Locking pliers stay shut because a toggle rests just past its dead centre. A small lever in the lower handle must lift the toggle back across.

Datum: the handle's pivot on the jaw; x toward the tail, y up out of the handle.
- Rivet: 3 mm, at (84, 10.3).
- The handle is a channel, 10 mm wide inside at the rivet and 14 mm outside. Its floor is at y = 6 near x = 63. Its side edges fall to y = -2.6 at the tail, x = 145.
- The toggle link, 6 mm thick, presses down on the lever near x = 67 with about 150 N. In the locked position that force should pass into the handle's floor, not the rivet.
- Travel: about 14°.
- One finger at the tail, 80 N wanted; friction in the toggle adds to the load.
- 100,000 a year, in damp and grit.

Leverage decides the layout. The link presses 17 mm ahead of the rivet and a finger about 56 mm behind it, so 150 N needs 150 × 17 / 56 = 46 N before friction. Friction in the loaded toggle may well carry that past 80 N. The tail already runs to the handle's end at x = 145, so it gains no more leverage there.

The lever is a shallow channel of 1.5 mm 16MnCr5: blanked, pressed, pierced, case-hardened and plated. The raised sides stiffen it and give the rivet two walls to pass through.

At the rivet it is 9.6 mm wide, 0.2 mm a side inside the handle. The nose narrows to 7.6 mm and starts at x = 63. Locked, it is trapped between link and floor, which takes the force directly.

Toward the tail the channel flattens into a 12 mm wide paddle. It lies over the handle's falling edges and stands about 12 mm clear of them when locked.

CAD program (CadQuery, mm):

```python
"""Release lever."""

import math

import cadquery as cq

HANDLE_T = 2
LEVER_T = 1.5
SIDE_PLAY = 0.2
HOLE_PLAY = 0.2
PIN_D = 3
PIN_HOLE = PIN_D + HOLE_PLAY
HANDLE_L = 145
LEVER_PIVOT = (84, 10.3)
GRIP = 7
NOSE, NOSE_HALF, LEVER_HALF, PADDLE = 63, 3.8, GRIP - HANDLE_T - SIDE_PLAY, 6
LEVER_ROWS = [(58, 12.2, 30, NOSE_HALF), (68, 9.8, 30, NOSE_HALF), (81, 5.8, 30, LEVER_HALF), (106, 0.4, 30, LEVER_HALF), (126, 0, 30, PADDLE), (148, -2.2, 30, PADDLE)]
LEVER_SIDE = [(NOSE, -4, 0), (HANDLE_L, -4, 0), (HANDLE_L, 3.8, 5), (116, 4.8, 60), (84, 14.8, 20), (74, 14.5, 5), (70, 12.5, 4), (NOSE, 12.9, 0.5)]


def outline(corners):
    points = [c[:2] for c in corners]
    face = cq.Sketch().polygon(points + points[:1])
    for x, y, radius in corners:
        if radius:
            face = face.reset().vertices(cq.selectors.NearestToPointSelector((x, y, 0))).fillet(radius)
    return face.reset()


def blend(rows, x):
    """Bottom, top and half width at x, on curves that pass through the rows and never overshoot them."""
    rates = [[(v - u) / (b[0] - a[0]) for u, v in zip(a, b)] for a, b in zip(rows, rows[1:])]
    slopes = [rates[0], *([2 * p * q / (p + q) if p * q > 0 else 0 for p, q in zip(a, b)] for a, b in zip(rates, rates[1:])), rates[-1]]
    k = sum(r[0] <= x for r in rows[1:-1])
    h = rows[k + 1][0] - rows[k][0]
    t = (x - rows[k][0]) / h
    return [a + (b - a) * t * t * (3 - 2 * t) + h * t * (1 - t) * (p * (1 - t) - q * t) for a, b, p, q in zip(rows[k], rows[k + 1], slopes[k], slopes[k + 1])][1:]


def hull(rows, wall=0, sections=64):
    """A body along x, round above and below; with a wall, the room inside it."""
    wires = []
    for k in range(sections):
        x = rows[0][0] + (rows[-1][0] - rows[0][0]) * k / (sections - 1)
        walls = [wall * math.hypot(1, min(abs(b - a), 0.4)) for a, b in zip(blend(rows, x - 0.5), blend(rows, x + 0.5))]
        bottom, top, half = (v + way * w for v, w, way in zip(blend(rows, x), walls, (1, -1, -1)))
        section = cq.Workplane("YZ", origin=(x, (bottom + top) / 2, 0))
        wires.append(section.slot2D(max(top - bottom, 2 * half + 0.1), 2 * half).val())
    return cq.Workplane(obj=cq.Solid.makeLoft(wires))


def channel(rows, side, wall):
    """A pressed channel: a hollow hull, trimmed to its side view."""
    trim = cq.Workplane("XY").placeSketch(outline(side)).extrude(20, both=True)
    return hull(rows).intersect(trim).cut(hull(rows, wall))


pin_hole = cq.Workplane("XY").moveTo(*LEVER_PIVOT).circle(PIN_HOLE / 2).extrude(20, both=True)
lever = channel(LEVER_ROWS, LEVER_SIDE, LEVER_T).cut(pin_hole)

result = lever
```
